- Holds the inner end of an aileron's hinge rod inside a wing panel.
- Datum: the point where the hinge line crosses the part's middle plane.
- The hinge rod is carbon, 2 mm, glued in. It crosses the part 8° off square, because the trailing edge is swept.
- The aileron begins 2.3 outboard. Its pushrod pulls 67 outboard, with up to 30 N; the next bearing is 240 outboard.
- Inboard, the wing's fixed trailing edge carries on. Its foam core ends 14 behind the hinge line and is slotted to suit the part.
- The space between the skins is 8 high at the hinge and grows forward.
- Left and right wings use the same part: 400 a year.

Most of the pushrod's pull comes here: 30 x (240 - 67) / 240 = 22 N. With some air load on top I allow 25 N. On a 2 mm rod in 3 mm plywood that is 25 / 6 = 4 MPa, which birch carries. The part is flat, so it is laser-cut.

At the hinge there are only 8 mm between the skins, too little glue length to hold the rod alone. So the rib runs 40 mm forward, where the wing is deeper, and is glued to both skins and the core along the way. It needn't reach the spar. Behind the hinge it runs on 14 mm, level with the core, and stiffens the fixed trailing edge beside the aileron.

The hole is a short slot, 2.5 x 2.1 mm. Over 3 mm of thickness a rod at 8° wanders by 0.4 mm, so a 2.1 mm round hole would bind. Its height stays close, to keep the hinge line where it belongs.

The part in CadQuery (millimetres):

```python
"""Wing rib 3. x runs aft and y up from the wing's leading edge; z = 0 is the part's middle plane. The datum on the hinge line lies at x = 158.5, y = 3."""

import math
import cadquery as cq

PLY = 3  # birch plywood of frames, decks and ribs
BOND = 0.1  # epoxy line under a skin
CHORD, THICK, LIFT = 240, 28, 3  # LIFT: height of the camber line at the hinge
CORE_TAIL = 14
FLAP, HINGE_H, EDGE_H = 30, 4.5, 0.7  # hinge to trailing edge; half thickness at the hinge and at the edge
HINGE_D = 2
HINGE_RIB_L = 40


class Panel:
    """A tapered flying surface: x from its root, y aft, z up. Pairs are (root, end)."""

    def __init__(self, length, nose, tail, thick, lift, wall, ribs):
        self.length = length
        self.nose = nose
        self.tail = tail
        self.thick = thick
        self.lift = lift
        self.wall = wall
        self.ribs = ribs  # x; all but the last only carry the hinge


WING = Panel(845, (0, 0), (CHORD, 120), (THICK, 15), LIFT, 0.5, (362.5, 603, 843.5))


def steps(a, b, count):
    return [a + (b - a) * k / count for k in range(count + 1)]


def foil(chord, thick, lift, side, inset=0.0):
    """Upper (side 1) or lower (-1) curve of a four-digit aerofoil that ends in the wedge which all control surfaces share."""
    fore = chord - FLAP

    def naca(u):
        return 5 * thick * (0.2969 * math.sqrt(u) - 0.126 * u - 0.3516 * u ** 2 + 0.2843 * u ** 3 - 0.1015 * u ** 4)

    def height(s):
        if s >= fore:
            return (lift + side * (HINGE_H - EDGE_H)) * (chord - s) / FLAP + side * EDGE_H
        return lift * s * (chord - s) / (fore * FLAP) + side * (naca(s / chord) + (HINGE_H - naca(fore / chord)) * (s / fore) ** 3)

    points = [(inset, 0)]
    for s in [fore * u * u for u in steps(0, 1, 16)[1:]] + [chord - FLAP / 2, chord]:
        slope = (height(s + 0.01) - height(s - 0.01)) / 0.02
        shift = side * inset / math.hypot(1, slope)
        points.append((s + shift * slope * (s < fore), height(s) - shift))
    return points


def taper(panel, pair, x):
    return pair[0] + (pair[1] - pair[0]) * x / panel.length


def section(panel, x, side, inset=0.0):
    """One curve (y, z) of a panel at x."""
    ends = [[(nose + s, z) for s, z in foil(tail - nose, thick, panel.lift, side, inset)] for nose, tail, thick in zip(panel.nose, panel.tail, panel.thick)]
    return [(taper(panel, (a[0], b[0]), x), taper(panel, (a[1], b[1]), x)) for a, b in zip(*ends)]


def hinge_y(panel, x):
    return taper(panel, panel.tail, x) - FLAP


panel = WING
x = WING.ribs[0]

upper, lower = [section(panel, x + PLY / 2, side, panel.wall + BOND)[:-1] for side in (1, -1)]
hinge = hinge_y(panel, x)

rib = (
    cq.Workplane("XY")
    .spline(upper, parameters=list(range(len(upper))))
    .lineTo(*lower[-1])
    .spline(lower[::-1], parameters=list(range(len(lower))))
    .close()
    .extrude(PLY / 2, both=True)
)

# cut off square at both ends
length = cq.Workplane("XY", origin=(hinge - HINGE_RIB_L, 0, 0)).box(
    HINGE_RIB_L + CORE_TAIL, 4 * THICK, 2 * PLY, centered=(False, True, True)
)
rib = rib.intersect(length)

# the rod passes aslant
rod = (
    cq.Workplane("XY", origin=(hinge, panel.lift, 0))
    .slot2D(HINGE_D + 0.5, HINGE_D + 0.1)
    .extrude(PLY, both=True)
)
result = rib.cut(rod)
```
